Round each of a server's two processors, a part on the board's top face must anchor the heat sink, so 200,000 are needed a year. From the processor's middle (x, y in mm), it surrounds a socket of 60.5 × 80 and holds four threaded standoffs at (±35, 0), (33.5, 45) and (−33.5, −45), each pulled upward with 260 N for years, and two guide posts at (33.5, −45) and (−33.5, 43.3), all with 4.2 mm shanks. Eight M3 studs come up through the board at (±35, ±8), (35, 37), (26, 46), (−35, −37) and (−26, −46) to hold it down; neighbouring parts leave 100 × 102.8 mm.

The pull must go from the standoffs to the studs without bending the board, so this is a stiff flat frame: 80 × 102 mm outside, with a 61.4 × 82 mm window that clears the socket all round.

The hardest place is the standoff at (35, 0), midway between studs 16 mm apart. Taken as a simple beam, the moment is 260 × 16 / 4 = 1,040 N·mm. Beside the 4.2 mm hole, 5.1 mm of the 9.3 mm wide side is left. At 2 mm thickness that gives about 306 MPa. Mild steel with a yield of 235 MPa would bend, but S355 holds, with a modest margin.

Standoffs and posts press into 4.2 mm holes, and the studs pass 3.2 mm holes with a little play.

A flat part with round holes suits a blanking die, which pierces and cuts it in one run. It is zinc plated before the standoffs go in.

CAD program (CadQuery, mm):

```python
"""Bolster plate."""

import cadquery as cq

CLINCH_HOLE = 4.2
M3_HOLE = 3.2
SINK_SCREWS, SINK_GUIDES = ((-35, 0), (-33.5, -45), (35, 0), (33.5, 45)), ((33.5, -45), (-33.5, 43.3))  # one guide is offset, as a key
PLATE = (80, 102)
BOLSTER_T = 2
STUDS = [(s * x, s * y) for s in (-1, 1) for x, y in ((35, -8), (35, 8), (35, 37), (26, 46))]  # on both sides of each sink screw

window = (
    cq.Workplane("XY")
    .box(61.4, 82, BOLSTER_T, centered=(True, True, False))
    .edges("|Z")
    .fillet(2)
)

plate = (
    cq.Workplane("XY")
    .box(*PLATE, BOLSTER_T, centered=(True, True, False))
    .edges("|Z")
    .fillet(3)
    .cut(window)
    .faces(">Z")
    .workplane(origin=(0, 0, 0))
    .pushPoints(SINK_SCREWS + SINK_GUIDES)
    .hole(CLINCH_HOLE)
    .faces(">Z")
    .workplane(origin=(0, 0, 0))
    .pushPoints(STUDS)
    .hole(M3_HOLE)
)

result = plate
```
